- Cross wall of a delivery robot, between nose and cargo bay. It carries the computer, the sensor mast and the lid's hinge.
- Datum: centre plane (x), middle axle (y, rearward), ground (z).
- Front face at y = -187. Deck top at z = 206, rivets at x = 0 and ±150, y = -167. Side walls' inner faces at x = ±231, rivets at y = -167, z = 245, 350 and 455.
- Hinge axis at y = -125, z = 516. Its bearing blocks (x = ±166) and motor mount (x = 128) need a level face at z = 486. The lid's arms swing at |x| above 180.
- M5 screws from below into what stands on that face: bearing blocks at y = -139 and -111; motor mount at y = -150 and -100; the lid's angle sensor at x = -122, y = -139 and -111; two cleats at x = ±126, y = -164.5, which hold the plastic band over the hinge. The band grows with heat.
- Ahead: computer, 2.9 kg, on studs at x = ±103, z = 272 and 418; mast on M5 screws at x = ±29, z = 240 and 466.
- Behind: a board case on posts at x = ±73, z = 278 and 422; a harness junction on M4 screws at x = -165, z = 398 and 462. Cables pass through.
- Load: 120 N down on each bearing block, 13.5 N m from the motor.
- Made 300 times a year.

A wall, a foot, two side flanges and a shelf for the hinge can all come from one sheet, so I cut it by laser and give it four bends. That leaves no joint between the hinge's shelf and the wall. It is anodised aluminium 5052.

The shelf sets the thickness. The hinge stands 62 mm behind the wall, so two blocks at 120 N and the motor's 13.5 N m make 28 N m at the bend. The motor mount stands beside the left block, so 21 of these enter there. Spread at 45°, they reach the bend over 117 mm, from x = 60 to the shelf's end, and 3.04 mm sheet sees 116 MPa. Half the thickness would see 465, and 5052-H32 yields at about 193. The shelf ends at x = ±177, clear of the lid's arms.

Foot and side flanges are 31 mm wide and point toward the bay. The mast's screws take clinch nuts, so they can be driven from the front alone. Two 40 mm holes at x = ±192 and three of 20 mm near the deck let the cables through in grommets.

The model, in CadQuery:

```python
"""Front bulkhead."""

import cadquery as cq

SIDES = (-1, 1)  # right, left
CLEAR = {3: 3.4, 4: 4.5, 5: 5.5, 6: 6.6, 8: 9}  # ISO 273 clearance holes
BAND_Y = -175
SHEET = 3.04
BEND_R = 4
FLANGE_Z = 200
DECK_Z = FLANGE_Z + SHEET
DECK_TOP = DECK_Z + SHEET
FRAME_X = 234
LIP = 31
FRAME_IN = FRAME_X - SHEET
BULK_Y, BULK_TOP, SHELF_HALF, SHELF_Y = -187, 486, 177, -90
POST_RIVET_Z = (245, 350, 455)
FOOT_RIVET_X = (-150, 0, 150)
RIVET_HOLE, CLINCH_HOLE = 4.9, {3: 4.2, 4: 5.4, 5: 6.4}
CASE_POSTS = (144, 146)
DRIVER_CASE_X, POWER_CASE_Z = 82, 350
COMPUTER_Z = 345
COMPUTER_FEET = (206, 146)
JUNCTION_AT = (-165, 430)
EAR_PITCH = 64
WAY_X = 192
WAY_Z = 340
WAY_LOW = 236
BULK_WAY_D = 40
SMALL_WAY_D = 20
IMU_WAY = (0, 256)
RIB_X = 29
MAST_SCREWS = [(side * RIB_X, z) for side in SIDES for z in (240, 466)]
HINGE_Y = -125
CLEAT_X = 126
CLEAT_Y = BAND_Y + 1
CLEAT_SCREW = 9.5
HINGE_BLOCK_X, HINGE_BLOCK_T, HINGE_PITCH = 166, 12, 28
MOTOR_X = 122
MOUNT_PITCH = 50
ANGLE_X = -122


def grid(width, height):
    return [(x * width / 2, y * height / 2) for x in SIDES for y in SIDES]


FOLD = SHEET + BEND_R
STANDOFF_D = 7.1
POST_Y = BULK_Y + 20
FOOT_RIVETS = [(x, POST_Y) for x in FOOT_RIVET_X]
POWER_POSTS = [(y, POWER_CASE_Z + x) for x, y in grid(*CASE_POSTS)]
COMPUTER_STUDS = [(x, COMPUTER_Z + z) for x, z in grid(*COMPUTER_FEET)]
BLOCK_FEET = [(side * HINGE_BLOCK_X, HINGE_Y + y * HINGE_PITCH / 2) for side in SIDES for y in SIDES]
MOTOR_FEET = [(MOTOR_X + HINGE_BLOCK_T / 2, HINGE_Y + y * MOUNT_PITCH / 2) for y in SIDES]
SENSOR_FEET = [(ANGLE_X, HINGE_Y + y * HINGE_PITCH / 2) for y in SIDES]
CLEAT_FEET = [(side * CLEAT_X, CLEAT_Y + CLEAT_SCREW) for side in SIDES]
LOW_WAYS = [(side * DRIVER_CASE_X, WAY_LOW) for side in SIDES] + [IMU_WAY]
FRONT_WAYS = [(side * WAY_X, WAY_Z) for side in SIDES]


def ears(centre):
    return [(centre[0], centre[1] + side * EAR_PITCH / 2) for side in SIDES]


def channel(plane, low, high, low_lip, high_lip, depth):
    """A bent sheet with its web at BULK_Y, from low to high, and a lip at each end."""
    y = BULK_Y
    return (
        plane.moveTo(high_lip, high)
        .lineTo(y + FOLD, high)
        .tangentArcPoint((y, high - FOLD), relative=False)
        .lineTo(y, low + FOLD)
        .tangentArcPoint((y + FOLD, low), relative=False)
        .lineTo(low_lip, low)
        .lineTo(low_lip, low + SHEET)
        .lineTo(y + FOLD, low + SHEET)
        .tangentArcPoint((y + SHEET, low + FOLD), relative=False)
        .lineTo(y + SHEET, high - FOLD)
        .tangentArcPoint((y + FOLD, high - SHEET), relative=False)
        .lineTo(high_lip, high - SHEET)
        .close()
        .extrude(depth)
    )


def pierce(plate, plane, holes, depth):
    """Cut several sets of holes: (spots, diameter)."""
    for spots, diameter in holes:
        plate = plate.copyWorkplane(plane).pushPoints(spots).circle(diameter / 2).cutBlind(depth)
    return plate


# web
web_low, web_high = DECK_TOP + FOLD, BULK_TOP - FOLD
plate = (
    cq.Workplane("XY")
    .box(2 * (FRAME_IN - FOLD), SHEET, web_high - web_low, centered=(True, False, False))
    .translate((0, BULK_Y, web_low))
)

# foot and shelf
plate = plate.union(
    channel(
        cq.Workplane("YZ", origin=(-SHELF_HALF, 0, 0)),
        DECK_TOP, BULK_TOP, BULK_Y + LIP, SHELF_Y, 2 * SHELF_HALF,
    )
)

# posts
post_plane = cq.Plane(origin=(0, 0, POST_RIVET_Z[0] - 15), xDir=(0, 1, 0), normal=(0, 0, 1))
plate = plate.union(
    channel(
        cq.Workplane(post_plane),
        -FRAME_IN, FRAME_IN, BULK_Y + LIP, BULK_Y + LIP, POST_RIVET_Z[-1] - POST_RIVET_Z[0] + 30,
    )
)

# rivet holes
post_rivets = [(POST_Y, z) for z in POST_RIVET_Z]
plate = pierce(plate, cq.Workplane("YZ", origin=(-FRAME_X, 0, 0)), [(post_rivets, RIVET_HOLE)], 2 * FRAME_X)
plate = pierce(plate, cq.Workplane("XY", origin=(0, 0, DECK_TOP)), [(FOOT_RIVETS, RIVET_HOLE)], SHEET)

# holes in the web and the shelf
holes = [
    (POWER_POSTS, STANDOFF_D),
    (COMPUTER_STUDS, CLEAR[4]),
    (MAST_SCREWS, CLINCH_HOLE[5]),
    (ears(JUNCTION_AT), CLINCH_HOLE[4]),
    (FRONT_WAYS, BULK_WAY_D),
    (LOW_WAYS, SMALL_WAY_D),
]
plate = pierce(plate, cq.Workplane("XZ", origin=(0, BULK_Y + SHEET, 0)), holes, SHEET)
plate = pierce(
    plate,
    cq.Workplane("XY", origin=(0, 0, BULK_TOP - SHEET)),
    [(BLOCK_FEET + MOTOR_FEET + SENSOR_FEET, CLEAR[5]), (CLEAT_FEET, CLEAR[6])],  # wide holes let the band grow
    SHEET,
)

result = plate
```
